- Gas port of a wafer pod's door. It holds a filter and, in two places of three, a check valve that may lie either way up.
- Datum: door underside z = 0, port axis.
- Cover: z 0 to 2.5, hole 27.4.
- Well above it: 28.4 across at the bottom, 28.0 at the top, closed by a grille at z = 19.2.
- Filter: 25 x 2, lying against the grille; its rim is 1.5 wide.
- Valve capsule: 18 across, 11 long.
- A plain flat nozzle seals from below, around a 10 mm bore. Nothing may stand below z = 0.
- Nitrogen at up to 0.35 bar; DI water; 60 °C.
- It must go in and come out from below with the cover in place.
- 24,000 a year.

One rubber piece can seal to nozzle, valve, filter and well at once, so the port needs no separate rings. FKM suits clean nitrogen and water at 60 °C, and the shape is round, so it is compression moulded and parted at the shoulder, clear of the nose.

The flat nose is 26.8 across and stops at z = 0.8, inside the door. Above the cover a bead of 28.9 snaps behind the 27.4 hole and presses about 0.25 a side into the well. The body then fills the height up to the grille, so a nozzle cannot push it further.

The valve's bore is 17.7, which grips the capsule by 0.15 a side whichever way up it lies. The filter's pocket is 24.4, and its ledge opens at 22, so it backs the filter's rim and leaves the membrane free. Between them a cone spreads the gas.

The model, in build123d:

```python
"""Grommet. Holds a filter and a check valve, either way up. Its bead seals in the well and snaps behind the cover; a plain nozzle seals on its nose."""

from build123d import *

WALL = 2.5
PLAY = 0.3
WELL_D, GROMMET_HOLE, NOSE_Z, PORT_D = 28, 27.4, 0.8, 10
FILTER_D = 25
FILTER_T = 2
FILTER_RIM = 1.5
GRILLE_Z = 19.2
VALVE_D = 18
VALVE_H = 11
VALVE_Z = 3.5
GRIP = 0.15

body, bead, bore, rim = WELL_D / 2 - 0.05, WELL_D / 2 + 0.45, VALVE_D / 2 - GRIP, FILTER_D / 2 - 2 * GRIP
nose, ledge = GROMMET_HOLE / 2 - PLAY, GRILLE_Z - FILTER_T
with BuildPart() as grommet:
    with BuildSketch(Plane.XZ):
        Polygon((PORT_D / 2, NOSE_Z), (nose, NOSE_Z), (nose, WALL), (bead, WALL), (bead, WALL + 2.5), (body, WALL + 4),
                (body, GRILLE_Z - 0.6), (body - 0.6, GRILLE_Z), (rim, GRILLE_Z), (rim, ledge), (FILTER_D / 2 - FILTER_RIM, ledge),
                (bore, VALVE_Z + VALVE_H + 0.5), (bore, VALVE_Z), (bore - 1.3, VALVE_Z), (PORT_D / 2, WALL), align=None)
    revolve(axis=Axis.Z)

result = grommet.part
```
